Small things are held between this thumb end and the index finger of a child's hand prosthesis. It turns on a 4 mm pin, made for a width of 11.4 mm, on a tongue 5 mm thick with a 7.4 mm round end that comes up from below. It must stop by itself at 14 degrees back and 70 degrees forward. With the pin as datum, a 0.9 mm cord arrives from an eye 6.5 mm in front and 9.5 mm below, ends in this part and pulls with up to 50 N. An elastic cord 1.5 mm thick, with a 2.6 mm ferrule, comes up behind the joint to 6.8 mm back, 3.5 mm up and, seen from the front, 1 mm left of the tongue's middle. It starts 7 mm left, 4.2 mm back and 17.5 mm below. The end may reach 22 mm above the pin. Expect wet hands, soap and sand, and a need of 40 a year.

The tongue itself can serve as the stop. The part is a fork with a 5.5 mm slot, and two faces of the slot's floor meet the tongue at 14 degrees back and 70 forward, so no separate stop is needed. The pin's head and screw are sunk in the cheeks.

The cord enters by a groove 2.4 mm wide and climbs through a 2.1 mm channel to the nail. Its knot lies in a recess 3.2 mm across, where it can be reached and retied. At 50 N the knot presses on the ring round the channel with 50 / 4.6 = 11 MPa, which PA12 bears.

Behind the joint the elastic cord's ferrule slips into a slotted seat. The heel is rounded to 12.6 mm about the pin, and a dome closes the end 19 mm above it.

It is sintered on its side, for round pin holes, and dipped in rubber so that wet things do not slip. The fork, the pin holes, the ferrule's seat and the cord's groove, channel and recess are masked first, since rubber would fill the 0.25 mm of play on each side of the tongue and shut the cord's way.

The part in CadQuery (millimetres):

```python
"""Thumb tip. Origin on its pin."""

import math
import cadquery as cq

PLAY = 0.25  # a side, between printed faces that slide
CHANNEL_D = 2.1
MOUTH_D = 3.3
MOUTH_OUT = 0.8
SHORT_STRIP = dict(d=1.5, ferrule=2.6)
FERRULE_L, STRIP_PLAY, STRIP_SLOT, CLEAT_D, CLEAT_NECK = 3, 0.5, 1, 5, 2.8  # a stretched strip slips sideways into its slotted cleats
THUMB_TIP_RANGE = (-14, 70)
PIN_SCREW = dict(d=2.5, head_d=5.6)  # ISO 10642
MIDDLE = dict(lug_w=11.4, tongue_d=7.4, tongue_w=5)
PIN_D = 4
PIN_HEAD_D = 5.3
PIN_HEAD = 0.8
PIN_PLAY = 0.3
THUMB_TIP = [(-7, -5.5, 6, -6, 5), (0, -6.5, 7, -7.5, 6.5), (5, -5.5, 8.5, -6.5, 8), (10, -3, 10, -3.5, 8.5), (13.5, 0, 11.5, -1.5, 9)]
THUMB_DOME, THUMB_HEEL_D = 5.5, 12.6
NAIL_HOLE, NAIL_KNOT_D, THUMB_CLEAT, THUMB_SLANT = (9.5, 7.5, 16), 3.2, (-1, 6.8, 3.5), (-7, -16)
THUMB_CORD_TIP = (0, -3.5, 8.5)


def through(xs, rows, x):
    """The row at x on curves that pass through the given rows and never overshoot them."""
    rates = [[(v - u) / (q - p) for u, v in zip(a, b)] for a, b, p, q in zip(rows, rows[1:], xs, xs[1:])]
    slopes = [rates[0], *([2 * p * q / (p + q) if p * q > 0 else 0 for p, q in zip(a, b)] for a, b in zip(rates, rates[1:])), rates[-1]]
    k = max(0, min(len(xs) - 2, sum(p <= x for p in xs) - 1))
    h = xs[k + 1] - xs[k]
    t = (x - xs[k]) / h
    return [(1 + 2 * t) * (1 - t) ** 2 * a + t * (1 - t) ** 2 * h * p + t * t * (3 - 2 * t) * b + t * t * (t - 1) * h * q
            for a, b, p, q in zip(rows[k], rows[k + 1], slopes[k], slopes[k + 1])]


def rim_point(row, turn):
    """The point of a row's outline at that angle from +x. Fullness 2 is an ellipse, 3 is nearly square."""
    z, x0, x1, y0, y1, n = row
    c, s = math.cos(math.radians(turn)), math.sin(math.radians(turn))
    r = (abs(c) ** n + abs(s) ** n) ** (-1 / n)
    return cq.Vector((x0 + x1) / 2 + (x1 - x0) / 2 * r * c, (y0 + y1) / 2 + (y1 - y0) / 2 * r * s, z)


def outline_of(row):
    """A row's outline as two splines that meet without a kink."""
    halves = []
    for start in (45, 225):
        ways = [(rim_point(row, turn + 0.5) - rim_point(row, turn - 0.5)) * 15 for turn in (start, start + 180)]
        halves.append(cq.Edge.makeSpline([rim_point(row, start + 15 * k) for k in range(13)], tangents=ways, parameters=list(range(13)), scale=False))
    return cq.Wire.assembleEdges(halves)


def skin(rows, dome, count):
    """A smooth solid along z through the rows, lofted over so many even sections and closed by a dome of that height."""
    z, x0, x1, y0, y1, n = rows[-1]
    x, y = (x0 + x1) / 2, (y0 + y1) / 2
    rows = [*rows, *((z + dome * math.sqrt(1 - f * f), x + (x0 - x) * f, x + (x1 - x) * f, y + (y0 - y) * f, y + (y1 - y) * f, n) for f in (0.9, 0.7, 0.45, 0.25, 0.08))]
    run = [0]
    for a, b in zip(rows, rows[1:]):
        run.append(run[-1] + math.hypot(b[0] - a[0], max(abs(v - u) for u, v in zip(a[1:], b[1:]))))
    return cq.Solid.makeLoft([outline_of(through(run, rows, run[-1] * k / (count - 1))) for k in range(count)])


def turned(point, angle):
    """A point (y, z) turned about a hinge; positive closes."""
    c, s = math.cos(math.radians(angle)), math.sin(math.radians(angle))
    return point[0] * c - point[1] * s, point[0] * s + point[1] * c


def down(slant, skew):
    """A direction that slants from straight down, by slant toward +y (back) and by skew toward +x, in degrees."""
    return cq.Vector(math.tan(math.radians(skew)), math.tan(math.radians(slant)), -1).normalized()


def rod(a, b, d, end_d=None):
    a, b = cq.Vector(a), cq.Vector(b)
    way = b - a
    if end_d:
        return cq.Solid.makeCone(d / 2, end_d / 2, way.Length, a, way)
    return cq.Solid.makeCylinder(d / 2, way.Length, a, way)


def barrel(at, d, x0, x1):
    """A round lug or hole along x at (y, z)."""
    return rod((x0, *at), (x1, *at), d)


def pin_hole(at, d, x0, x1):
    """A hole along x with a lead-in at x0, where its pin goes in."""
    way = math.copysign(1, x1 - x0)
    return [barrel(at, d, x0, x1), rod((x0 - way * 0.1, *at), (x0 + way * 0.4, *at), d + 0.8, d - 0.2)]


def countersink(at, sizes, x, way):
    """The seat of a screw's head, flush at x; way points out of the work."""
    rim, low = x + way * PIN_PLAY / 2, x - way * (sizes["head_d"] - sizes["d"]) / 2
    return [rod((rim, *at), (low, *at), sizes["head_d"] + PIN_PLAY, sizes["d"]), barrel(at, sizes["head_d"] + PIN_PLAY, rim, x + way * 9)]


def fork_holes(at, hinge, way=1):
    """The holes in both cheeks of a fork: the pin's head lies flush in one, and its screw in the other, on the side way."""
    face = way * hinge["lug_w"] / 2
    seat = way * PIN_HEAD - face
    return [barrel(at, PIN_HEAD_D + PIN_PLAY, -face - way * 9, seat), *pin_hole(at, PIN_D + PIN_PLAY, seat, face), *countersink(at, PIN_SCREW, face, way)]


def plate(outline, x0, x1):
    """A side outline (y, z) drawn out along x."""
    return cq.Workplane("YZ", origin=(x0, 0, 0)).polyline(outline).close().extrude(x1 - x0)


def cleat(end, toward):
    """The boss round a strip's ferrule; toward is the way that the strip leaves."""
    back = -FERRULE_L - 2
    boss = (
        cq.Workplane("XZ")
        .polyline([(0, back), (CLEAT_D / 2, back), (CLEAT_D / 2, CLEAT_NECK - 1.5), (CLEAT_D / 2 - 0.4, CLEAT_NECK), (0, CLEAT_NECK)])
        .close()
        .revolve(360, (0, 0, 0), (0, 1, 0))
        .edges("<Z")
        .fillet(1.8)
    )
    return boss.val().moved(cq.Location(cq.Plane(origin=end, normal=toward)))


def strip_seat(strip, end, toward, opens=(0, 1, 0), neck=CLEAT_NECK, deep=7):
    """The pocket for a ferrule and the slotted neck that it bears on."""
    wide, hole = strip["ferrule"] + STRIP_PLAY, strip["d"] + STRIP_PLAY
    seat = (
        cq.Workplane("XY")
        .center(deep / 2, 0)
        .slot2D(deep + wide, wide)
        .extrude(-FERRULE_L - STRIP_PLAY)
        .union(cq.Workplane("XY").circle(hole / 2).extrude(neck))
        .union(cq.Workplane("XY").center(deep / 2, 0).rect(deep, STRIP_SLOT).extrude(neck))
        .union(rod((0, 0, neck - 1), (0, 0, neck + 3), hole - 0.1, hole + 2))
    )
    opens = cq.Vector(opens)
    place = cq.Plane(origin=end, xDir=opens - toward * opens.dot(toward), normal=toward)
    return seat.val().moved(cq.Location(place))


def channel(a, b, past=1):
    way = (b - a).normalized()
    return rod(a - way * past, b + way * past, CHANNEL_D)


def flare(mouth, inward):
    """The bell mouth of a channel, which spares the cord its edge."""
    return rod(mouth - inward * MOUTH_OUT, mouth + inward * 1.8, MOUTH_D + 0.3, CHANNEL_D - 0.3)


slot = MIDDLE["tongue_w"] / 2 + PLAY
stops = [turned((side * MIDDLE["tongue_d"] / 2, -along), -angle) for side, angle, along in zip((1, 1, -1, -1), sorted(2 * THUMB_TIP_RANGE), (0, 9, 12, 0))]
nail, cord = cq.Vector(NAIL_HOLE), cq.Vector(THUMB_CORD_TIP)

below = (
    cq.Workplane("YZ")
    .polyline([(-12, 3), (0, 0), (12, 3), (12, -12), (-12, -12)])
    .close()
    .extrude(15, both=True)
    .cut(barrel((0, 0), THUMB_HEEL_D, -16, 16))
)
tip = (
    cq.Workplane(obj=skin([(*r, 2.1) for r in THUMB_TIP], THUMB_DOME, 20))
    .cut(below)
    .union(cleat(THUMB_CLEAT, down(*THUMB_SLANT)))
)

# the fork's floor stops the tip both ways, and has a groove for the cord
tip = (
    tip.cut(plate([*stops[:2], (-12, -9), *stops[2:]], -slot, slot))
    .cut(barrel((0, 0), MIDDLE["tongue_d"] + 2 * PLAY, -slot, slot))
    .cut(plate([(0, 0), (-12, -4), (-12, cord.z), (cord.y + 1.5, cord.z)], -1.2, 1.2))
)
for hole in fork_holes((0, 0), MIDDLE):
    tip = tip.cut(hole)

# the cord is knotted in a recess of the nail
way = (nail - cord).normalized()
tip = (
    tip.cut(channel(cord, nail))
    .cut(flare(cord, way))
    .cut(rod(nail - way * 4, nail + way * 3, NAIL_KNOT_D))
    .cut(strip_seat(SHORT_STRIP, THUMB_CLEAT, down(*THUMB_SLANT), neck=7))
)

result = tip
```
